Lower half of a robot's battery box. Datum: middle of the lid joint; x left, y rear, z up.

- Deck at z = -13. Four M4 screws pass through at x = ±32, y = ±48, where the lid has recesses 6.2 mm across, 1.4 deep.
- Six LR6 cells lie along x at 15.8 mm pitch, axes at z = -4.25.
- Contact strips, 0.3 thick and 11 high, stand with backs at x = ±29.3; a nub 0.7 high on the front faces each cell axis. On the left, 25.8 mm wide ones at y = 0 and ±31.6; on the right, the same at ±15.8 and 10 mm ones at ±39.5. A 1 mm barb springs 0.6 mm out behind each, tip at z = -1.8: central, or 3.3 forward on the narrow ones.
- Each cell's spring pushes with 5 N.
- A strap fuse needs support at x = -28.5, y = -29.5, z = 1.55.
- A 5 mm grommet sits in the rear joint at x = -18.
- Neighbouring screw tips: x = ±37.5. Fender feet, 1.5 thick, lie on the deck from x = ±36 outward, y = 28 to 62.

20,000 yearly.

Contacts must drop in from above and stay put against 5 N a cell, without screws. Each strip slides into two slotted posts, and a rib behind each cell axis takes the push. A small ledge above each barb locks the strip down. The undersides of the ledges would normally need slides; here blades of the mould reach them through windows in the floor, so a plain two-plate tool does it.

The tub is ABS, 64 x 102.8 mm, with 1.6 mm walls and floor. That floor puts the cell axes at their height. Low ribs, 1.3 mm thick, fill the gap that the largest cells leave at 15.8 mm pitch.

Four posts carry the M4 screws. They widen the tray to about 72 mm at the rim, which clears the neighbouring screw tips, and taper to 71.4 mm at the deck, which leaves 0.3 mm to each fender foot. Each post ends in a 1.2 mm spigot that centres the lid. A small upright carries the fuse, and the rear rim has half of the grommet's hole. Four ribs stand on each outer side.

The part in CadQuery (millimetres):

```python
"""Battery tray."""

import math
import cadquery as cq

HOLE = 4.2  # clearance for M4
DRAFT, ROOT_R = 1, 0.5  # mouldings
SIDES = (1, -1)  # left, right
STACK_HOLES = (64, 96)
TRAY_H = 13
BOX_WALL = 1.6
POST_D = 7.4
BOX_W, BOX_L = STACK_HOLES[0], STACK_HOLES[1] + POST_D - 0.6
BOX_RIBS_Y, BOX_RIB_T, BOX_RIB_OUT = (-22, -6, 10, 26), 1.4, 3.5
CELLS = 6
CELL_PITCH = 15.8
CELL_D = 14.3
CELLS_Y = [(k - (CELLS - 1) / 2) * CELL_PITCH for k in range(CELLS)]
CELL_Z = BOX_WALL + CELL_D / 2
POLES = [1 if k % 2 else -1 for k in range(CELLS)]  # the side that each cell's plus faces
CONTACT_T = 0.3
CONTACT_W = 10
CONTACT_X = 29.3
LINK_NUBS, END_NUBS, LINK_BARB_X, END_BARB_X = (-CELL_PITCH / 2, CELL_PITCH / 2), (0,), 0, -3.3
BARB_L = 8.3
BARB_ROOT = 1.3
SLOT_GRIP, SLOT_PLAY, SLOT_POST, SLOT_LIP, SLOT_DRAFT = 1, 0.05, 1.4, 1.5, 0.5  # a pressed nub stands 0.6 behind the lips; an LR6's pip is 1.0 at least
LEDGE_W, LEDGE_D, DIVIDER = 2.2, 1.25, (52, 1.3, 6)
GROMMET_X = -18
GROMMET_D = 5
FUSE_W = 5
FUSE_T = 1
FUSE_RISE = 8.3


def slope(degrees):
    return math.tan(math.radians(degrees))


def pillar(d, z0, z1, at, draft=DRAFT):
    """Round bosses or cored holes that are d across at their tip z1 and widen toward their root z0."""
    high = abs(z1 - z0)
    cone = cq.Solid.makeCone(d / 2 + high * slope(draft), d / 2, high, cq.Vector(0, 0, z0), cq.Vector(0, 0, z1 - z0))
    return cq.Workplane().pushPoints(at).eachpoint(lambda loc: cone.moved(loc), True)


def block(x0, x1, y0, y1, z0, z1):
    return cq.Workplane(origin=(x0, y0, z0)).box(x1 - x0, y1 - y0, z1 - z0, centered=False)


def rounded(width, length, r):
    return cq.Sketch().rect(width, length).vertices().fillet(r)


STACK = [(x * STACK_HOLES[0] / 2, y * STACK_HOLES[1] / 2) for x in SIDES for y in SIDES]


def box_half(high):
    """Tray and lid share this ribbed tub; its rim is z = 0 and its floor lies below."""
    # hollowed, with a blend round its floor
    room = (
        cq.Workplane()
        .placeSketch(rounded(BOX_W - 2 * BOX_WALL, BOX_L - 2 * BOX_WALL, 1))
        .extrude(BOX_WALL - high, taper=DRAFT)
        .faces("<Z")
        .edges()
        .fillet(ROOT_R)
    )
    half = cq.Workplane().placeSketch(rounded(BOX_W, BOX_L, 2)).extrude(-high, taper=DRAFT).cut(room)
    half = half.union(pillar(POST_D, 0, -high, STACK))

    # inside, the posts widen toward the floor
    posts = pillar(POST_D + 2 * high * slope(DRAFT) + 0.05, BOX_WALL / 2 - high, 0, STACK, 0.5)
    inner = cq.Workplane(origin=(0, 0, -high / 2)).box(BOX_W - BOX_WALL, BOX_L - BOX_WALL, high)
    half = half.union(inner.intersect(posts))

    out = BOX_W / 2 + BOX_RIB_OUT
    rib = (
        cq.Workplane(origin=(0, 0, 2 - high))
        .rect(2 * out - 0.2, BOX_RIB_T - 0.2)
        .workplane(offset=high - 2)
        .rect(2 * out + 0.2, BOX_RIB_T + 0.2)
        .loft(ruled=True)
        .edges("|Y and <Z")
        .fillet(3)
    )
    ribs = block(1 - out, out - 1, BOX_RIBS_Y[0] - 12, BOX_RIBS_Y[-1] + 12, -1.2, 0)
    for y in BOX_RIBS_Y:
        ribs = ribs.union(rib.translate((0, y, 0)))
    ribs = ribs.cut(block(0.8 - BOX_W / 2, BOX_W / 2 - 0.8, -BOX_L / 2, BOX_L / 2, -high, 0))

    grommet = cq.Workplane("XZ", origin=(GROMMET_X, BOX_L / 2 - 3, 0)).circle(GROMMET_D / 2).extrude(-4)
    return half.union(ribs).cut(pillar(HOLE + 0.1, 0, -high, STACK, 0.5)).cut(grommet)


TRAY_FLOOR = BOX_WALL - TRAY_H
LEDGE_Z = BARB_ROOT + BARB_L + 0.1


def on_floor(side, y):
    """At the foot of a contact's back, with X along the contact and Y toward the tray's wall."""
    return cq.Location(cq.Plane((side * CONTACT_X, y, TRAY_FLOOR), (0, -side, 0), (0, 0, 1)))


SEATS = [(on_floor(-POLES[k], CELLS_Y[k] + CELL_PITCH / 2), LINK_NUBS, LINK_BARB_X) for k in range(CELLS - 1)] + [(on_floor(-1, CELLS_Y[k]), END_NUBS, END_BARB_X) for k in (0, -1)]


def contact_seat(nubs, barb_x):
    """Two slotted posts take the edges of a contact, a rib backs each nub, and a ledge catches the barb."""
    half, high, post = nubs[-1] + CONTACT_W / 2, -TRAY_FLOOR, SLOT_GRIP + SLOT_POST
    post_x = half + SLOT_POST - post / 2
    grow = 2 * high * slope(SLOT_DRAFT)
    slot = (
        cq.Workplane(origin=(0, -CONTACT_T / 2, high))
        .rect(2 * half + 4 * SLOT_PLAY + grow, CONTACT_T + 2 * SLOT_PLAY + grow)
        .extrude(-high, taper=SLOT_DRAFT)
    )
    return (
        cq.Workplane()
        .pushPoints([(-post_x, 0), (post_x, 0)])
        .rect(post, 2 * SLOT_LIP)
        .pushPoints([(x, SLOT_LIP / 2) for x in nubs])
        .rect(DIVIDER[1], SLOT_LIP)
        .extrude(high, taper=SLOT_DRAFT)
        .cut(slot)
        .union(block(barb_x - LEDGE_W / 2, barb_x + LEDGE_W / 2, 3 * SLOT_PLAY, SLOT_LIP, LEDGE_Z, high))
    )


def ledge_window(barb_x):
    """The mould reaches the underside of each ledge through the floor."""
    deep = LEDGE_Z + BOX_WALL + 1
    grow = 2 * deep * slope(SLOT_DRAFT)
    return (
        cq.Workplane(origin=(barb_x, LEDGE_D / 2, LEDGE_Z - deep))
        .rect(LEDGE_W + grow, LEDGE_D + grow)
        .extrude(deep, taper=SLOT_DRAFT)
    )


# dividers, contact seats and spigots
long, thick, high = DIVIDER
rest_y = CELLS_Y[1] - CONTACT_W / 2 - SLOT_POST
dividers = (
    cq.Workplane(origin=(0, 0, TRAY_FLOOR))
    .rarray(1, CELL_PITCH, 1, CELLS - 1)
    .rect(long, thick)
    .rarray(1, CELLS * CELL_PITCH, 1, 2)
    .rect(44, thick)
    .extrude(high, taper=DRAFT)
)
tray = box_half(TRAY_H).union(dividers)
for place, nubs, barb_x in SEATS:
    tray = tray.union(cq.Workplane(obj=contact_seat(nubs, barb_x).val().moved(place)))
for place, nubs, barb_x in SEATS:
    tray = tray.cut(cq.Workplane(obj=ledge_window(barb_x).val().moved(place)))
tray = tray.union(
    block(-CONTACT_X - 0.8, FUSE_T + CONTACT_T - CONTACT_X, rest_y + 0.15, rest_y + 1.15, 0, CELL_Z - TRAY_H + FUSE_RISE - FUSE_W / 2)
)  # carries the fuse 2 above the next contact
tray = tray.union(pillar(POST_D - 1.4, 0, 1.2, STACK))
tray = tray.cut(cq.Workplane().pushPoints(STACK).circle((HOLE + 0.35) / 2).extrude(1.2))

result = tray
```
